- Moves a robot's forearm: joins a crank at the shoulder to a lever at the elbow, both 62 mm long.
- The two axes are 280 mm apart, and the link must match that.
- Crank and lever stay parallel, 22° to 158° from the arm's centre line; 16° to 164° when an end buffer is crushed.
- Each end: spherical bearing, 22 mm outside, outer ring 7 mm wide, between faces 10 mm apart.
- In the link's plane stand a 28 mm round nose on the shoulder axis, a 16 mm spacer on the elbow axis, and a 10 mm stop rod 35 mm from the shoulder axis toward the elbow, 1 mm under the centre line.
- Above, from 48 to 236 mm along the arm, a fixed web begins 73 mm over the centre line.
- Force 4.0 kN, both ways.
- 300 needed each year.

The obstacles shape this link. At mid-swing its pins are 62 mm up, so only 10 mm of bar fits above them under the web, with 1 mm left. Below, with a buffer crushed, the pin line passes 62 × sin 16° = 17.1 mm from the nose's axis, and the nose takes 14. So the bar has a waist 58 mm from each eye, only 2.5 mm below the pin line, and clears by 0.5 mm, as the nose then stands 1.6 mm off the waist's middle. Between the waists it swells to 13 mm below, against buckling; where this swell begins, at the shoulder end, it can go no deeper, for with a buffer crushed the stop rod is only 0.5 mm away.

The waist is 12.5 × 8 mm and lies 3.75 mm off the line of force. That gives 40 MPa direct and 72 MPa bending, 112 together, under half the yield of 6061-T6. I estimate buckling near 7 kN, to be tested.

Plate of 8 mm holds the whole bearing ring and leaves 1 mm to each side. The outline is laser cut, and both seats are bored in one set-up for a press fit.

CAD program (build123d, mm):

```python
"""Push link."""

import math
from functools import cache
from build123d import *

UPPER_LENGTH = 280
PRESS = 0.03
LEAD_IN = 0.4
PUSH_D = 22
PUSH_SEAT = PUSH_D - PRESS  # P7
LINK_EYE = 15
PUSH_THICK, PUSH_BACK, PUSH_BELLY, PUSH_WAIST, PUSH_BLEND = 8, 10, 13, 2.5, 30  # a waist clears the crank's nose and the elbow's spacer with the stop rod's buffer pressed flat
PUSH_BACK_AT, PUSH_WAIST_AT, PUSH_BELLY_AT = 30, 58, 100  # from each eye
UP, DOWN = (Align.CENTER, Align.CENTER, Align.MIN), (Align.CENTER, Align.CENTER, Align.MAX)


def wrap(*discs):
    """The outline that runs anticlockwise round discs (x, y, radius); a negative radius is a hollow corner."""
    runs = []
    for (xa, ya, ra), (xb, yb, rb) in zip(discs, discs[1:] + discs[:1]):
        angle = math.atan2(yb - ya, xb - xa) + math.asin((ra - rb) / math.hypot(xb - xa, yb - ya))
        out = Vector(math.sin(angle), -math.cos(angle))
        runs.append((Vector(xa, ya) + out * ra, Vector(xb, yb) + out * rb))
    with BuildSketch() as sketch:
        with BuildLine():
            for (start, end), (following, _) in zip(runs, runs[1:] + runs[:1]):
                Line(start, end)
                if (following - end).length > 1e-6:
                    TangentArc(end, following, tangent=end - start)
        make_face()
    return sketch.sketch


def lead_in(d):
    Cone(d / 2, d / 2 + LEAD_IN, LEAD_IN, align=DOWN, mode=Mode.SUBTRACT)


def seat(d, thick):
    """A fitted bore through a plate that lies on z = 0, with a lead-in at both faces."""
    Cylinder(d / 2, thick, align=UP, mode=Mode.SUBTRACT)
    Cone(d / 2 + LEAD_IN, d / 2, LEAD_IN, align=UP, mode=Mode.SUBTRACT)
    with Locations((0, 0, thick)):
        lead_in(d)


@cache
def make_push_link():
    back, waist, belly = PUSH_BACK + PUSH_BLEND, -PUSH_WAIST - PUSH_BLEND, PUSH_BLEND - PUSH_BELLY
    half = [(PUSH_BACK_AT, back, -PUSH_BLEND), (0, 0, LINK_EYE), (PUSH_WAIST_AT, waist, -PUSH_BLEND), (PUSH_BELLY_AT, belly, PUSH_BLEND)]
    with BuildPart() as bar:
        extrude(wrap(*half, *[(UPPER_LENGTH - x, y, radius) for x, y, radius in half[::-1]]), PUSH_THICK)
        with Locations((0, 0), (UPPER_LENGTH, 0)):
            seat(PUSH_SEAT, PUSH_THICK)
    return bar.part


result = make_push_link()
```
